In a flat keypad, this layer holds a polycarbonate overlay off the contact board until a finger presses. Behind the overlay, at x = 19 and y = 40.6, 2.6 and -29.4 mm from the panel's middle, hang contact films 19.6 mm square and 0.175 mm thick; each must travel 0.2 to 0.6 mm to the board. The keypad lies in a recess 82 wide and 127 high. Switch banks pass through it at (-16.5, 40.6) and (-16.5, 2.6). Each has a body 15.24 wide and 21 high, with spring catches 7.6 to 10.0 mm either side of its centre that reach 11.35 mm up and down. At (-16.5, -40.6) a nut 12.7 mm across flats must reach the metal behind, under a knob 18.5 mm across. 150 a year.

Travel is the spacer's thickness less the contact film's. Stock 0.375 mm film gives 0.375 - 0.175 = 0.2 mm, and the adhesive on both faces adds a little. Polycarbonate matches the overlay bonded to it, so the two expand alike.

Each key has a 22 mm square window, 1.2 mm clear of the contact film all round, with 1.5 mm corners. At least 10 mm of film is left between windows and out to the edge, enough to bond well.

The outline is 81.2 × 126 mm, which leaves 0.4 to 0.5 mm in the recess. The bank openings are 20.6 mm wide and grow from 21.3 to 22.7 mm high only at the ends, where the catches pass. A 16.5 mm hole clears the nut's corners by 0.9 mm and stays hidden under the knob. The layer is cut flat from sheet.

The model, in CadQuery:

```python
"""Key spacer."""

import cadquery as cq

COAT = 0.1
BANKS = [(-16.5, 40.6), (-16.5, 2.6)]
KEYS = [(19, y) for y in (BANKS[0][1], BANKS[1][1], -29.4)]
SELECTOR = (BANKS[0][0], -40.6)
KEY_R = 1.5
KEY_WINDOW = 22
SPACER_T = 0.375
KEYPAD_W, KEYPAD_H = 81.2, 126
DIGIT_W = 7.62
BANK_CUT_W = 20.6
BANK_CUT_H = 21.3
CATCH = 0.6
CATCH_SLOT = 3.4
NUT_WINDOW = 16.5


def rounded_blocks(points, width, height, radius, thickness):
    return (
        cq.Workplane("XY")
        .pushPoints(points)
        .rect(width, height)
        .extrude(thickness)
        .edges("|Z")
        .fillet(radius)
    )


def keypad_layer(thickness):
    layer = rounded_blocks([(0, 0)], KEYPAD_W, KEYPAD_H, 1, thickness)
    banks = cq.Workplane("XY").pushPoints(BANKS).rect(2 * DIGIT_W, BANK_CUT_H).extrude(thickness)
    # room for the end caps' catches
    dx = (BANK_CUT_W - CATCH_SLOT) / 2
    catches = rounded_blocks(
        [(x + side * dx, y) for x, y in BANKS for side in (-1, 1)],
        CATCH_SLOT, BANK_CUT_H + 2 * (COAT + CATCH), 0.5, thickness,
    )
    # the selector's washer and nut bear on the front plate
    nut = cq.Workplane("XY").center(*SELECTOR).circle(NUT_WINDOW / 2).extrude(thickness)
    return layer.cut(banks).cut(catches).cut(nut)


spacer = keypad_layer(SPACER_T).cut(
    rounded_blocks(KEYS, KEY_WINDOW, KEY_WINDOW, KEY_R, SPACER_T)
)

result = spacer
```
